Six soft mounts carry a drone's deck above its hub, and this is the deck's half of each. It hangs from a 2.5 mm plate, in a track 28 mm wide that is open at the plate's edge. From the line of the posts, the track ends 9 mm inboard; a notch 32 mm wide ends 13.7 mm outboard, and the edge is at 16.5 mm. Four silicone O-rings, 10 x 3.5 mm, must be held 9.15 and 13.85 mm below the plate, 7 mm either side of the middle. They stretch to posts of the other half at ±22.5 mm, whose collars are 11.5 mm across. Each ring pulls sideways with about 29 N. The hub's plate is 27 mm below, with a 4 mm shoe on it, and 6 mm of travel must stay free. It goes in and out without tools. 1,800 a year.

Tool-free fitting calls for latches that flex, and the rings need grooves, so this is one moulding in PA6-GF30, parted through the posts.

The shoe grips the plate's edges between a flange and a lip, 2.7 mm apart. Two arms 1.3 mm thick run outboard within the plate's thickness. Their barbs click into the notch with 0.2 mm of play, and the arms stand 5 mm out of the plate's edge, where two fingers pinch them.

Each post is 6.5 mm thick with three 11.5 mm collars, which leave two grooves 3.5 mm wide. Its end is 16.8 mm below the plate, 6.2 mm from the opposite shoe. The flange stops 15.6 mm from the middle, so the other half's collars pass it.

The posts are cored from both sides to an I, for even walls. The cores lie on the neutral axis of the rings' pull and cost little strength: 435 N mm at the shoe gives about 17 MPa.

CAD program (FreeCAD, mm):

```python
"""Isolator hanger, drawn upside down: y runs down from the plate's lower face, z outboard from the line of the posts."""

import math
import FreeCAD as App
import Part
from FreeCAD import Vector

PLATE_T = 2.5
ISOLATOR_GAP = 27
SHOE_L = 9
SHOE_T = 4
TRACK_W = 28
TRACK_PLAY = 0.2
HANGER_X = 7
POST_D = 6.5
COLLAR_D = 11.5
COLLAR_T = 1.2
CORD_D = 3.5
HANGER_FLANGE, POST_CORE = (1.8, 1.5), 1.8  # width and thickness of the flange, which the other half's posts pass, so that all four have 6.2 mm of travel; the posts are cored to an I
CORD_Z = [(ISOLATOR_GAP + SHOE_T + step * (CORD_D + COLLAR_T)) / 2 for step in (-1, 1)]
BARB, BARB_RAMP, BARB_AT, PINCH_L, PINCH_T, PINCH_BAND = 0.8, 3.5, 13.5, 21.5, 1.3, (-2.6, -0.8)  # the shoes' pinch latches


def polygon(points):
    """A closed wire through points."""
    return Part.makePolygon([*points, points[0]])


def both_sides(*half):
    """Corners of one half, followed by their mirror image in x."""
    return [*half, *((-x, y) for x, y in reversed(half) if x)]


def tapered(corners, length, taper):
    """A prism on anticlockwise corners (x, y), from z = 0 to length, that narrows by taper degrees a side."""
    inset = abs(length) * math.tan(math.radians(taper))
    points = [Vector(x, y, 0) for x, y in corners]
    far = []
    for i, point in enumerate(points):
        before = (point - points[i - 1]).normalize()
        after = (points[(i + 1) % len(points)] - point).normalize()
        n1, n2 = Vector(-before.y, before.x, 0), Vector(-after.y, after.x, 0)
        far.append(point + (n1 + n2) * (inset / (1 + n1.dot(n2))) + Vector(0, 0, length))
    return Part.makeLoft([polygon(points), polygon(far)], True, True)


def rounded_rectangle(x, y, width, height, radius, z):
    """A wire at height z, centred on x, with its low side at y."""
    dx = width / 2 - radius
    low, high = y + radius, y + height - radius
    centres = [Vector(x + dx, high, z), Vector(x - dx, high, z), Vector(x - dx, low, z), Vector(x + dx, low, z)]

    def on(centre, angle):
        a = math.radians(angle)
        return centre + Vector(radius * math.cos(a), radius * math.sin(a), 0)

    edges = []
    for i, centre in enumerate(centres):
        start, stop = 90 * i, 90 * (i + 1)
        edges.append(Part.Arc(on(centre, start), on(centre, start + 45), on(centre, stop)).toShape())
        edges.append(Part.LineSegment(on(centre, stop), on(centres[(i + 1) % 4], stop)).toShape())
    return Part.Wire(edges)


SHOE_LEG = TRACK_W / 2 - TRACK_PLAY


def pinch_band(*plan):
    """Corners (x, z) of the right-hand latch arm, as a solid that lies within the plate's thickness and thins toward its tip."""
    low, high = PINCH_BAND
    draft = PINCH_L * math.sin(math.radians(0.55))
    side = [Vector(0, low, 0), Vector(0, low + draft, PINCH_L), Vector(0, high - draft, PINCH_L), Vector(0, high, 0)]
    band = Part.Face(polygon(side)).extrude(Vector(TRACK_W, 0, 0))
    return band.common(Part.Face(polygon([Vector(x, 0, z) for x, z in plan])).extrude(Vector(0, 2 * low, 0)))


def isolator_shoe(post_x, cords, *bar):
    """A shoe that slides into a plate's track toward -z and clicks in; y = 0 is the plate's face. Its two posts carry the rings at the heights cords; bar: the corners of one end."""
    leg, lip, inner = SHOE_LEG, -PLATE_T - TRACK_PLAY, SHOE_LEG - PINCH_T
    section = both_sides((leg - 1.8, 0), (leg - 1.8, lip - 1.5), (leg + 1.8, lip - 1.5), (leg + 1.8, lip), (leg, lip), (leg, 0), *bar)
    post = [(0, SHOE_T - 1), (POST_D / 2, SHOE_T - 1)]
    for y in [cords[0] - CORD_D / 2 - COLLAR_T, *(z + CORD_D / 2 for z in cords)]:
        post += [(POST_D / 2, y), (COLLAR_D / 2, y + 0.1), (COLLAR_D / 2, y + COLLAR_T - 0.1), (POST_D / 2, y + COLLAR_T)]
    top = post[-1][1]
    post.append((0, top))
    arm = pinch_band((inner, 0), (leg, 0), (leg + 0.1, BARB_AT - BARB_RAMP), (TRACK_W / 2 + BARB, BARB_AT), (leg + 0.1, BARB_AT), (leg, PINCH_L), (inner + 0.2, PINCH_L))

    shoe = tapered(section, -SHOE_L, 0.55).fuse(tapered(both_sides(*bar), POST_D / 2 + 1, 0.55))
    turned = Part.Face(polygon([Vector(x, y, 0) for x, y in post])).revolve(Vector(0, 0, 0), Vector(0, 1, 0), 360)
    shoe = shoe.multiFuse([turned.translated(Vector(x, 0, 0)) for x in (post_x, -post_x)])

    cores = []
    depth = COLLAR_D / 2
    grow = depth * math.tan(math.radians(1))
    y, height = SHOE_T + 0.3, top - SHOE_T - COLLAR_T - 0.6
    for way in (1, -1):
        for x in (post_x, -post_x):
            floor = rounded_rectangle(x, y, POST_CORE, height, 0.6, way * POST_CORE / 2)
            mouth = rounded_rectangle(x, y - grow, POST_CORE + 2 * grow, height + 2 * grow, 0.6 + grow, way * (POST_CORE / 2 + depth))
            cores.append(Part.makeLoft([floor, mouth], True, True))
    shoe = shoe.cut(cores)

    return shoe.multiFuse([arm, arm.mirror(Vector(0, 0, 0), Vector(1, 0, 0))]).removeSplitter()


end = SHOE_LEG + HANGER_FLANGE[0]

result = isolator_shoe(HANGER_X, [ISOLATOR_GAP - z for z in CORD_Z[::-1]], (end, 0), (end, HANGER_FLANGE[1]), (HANGER_X + POST_D / 2 + 1, SHOE_T))
Part.show(result)
```
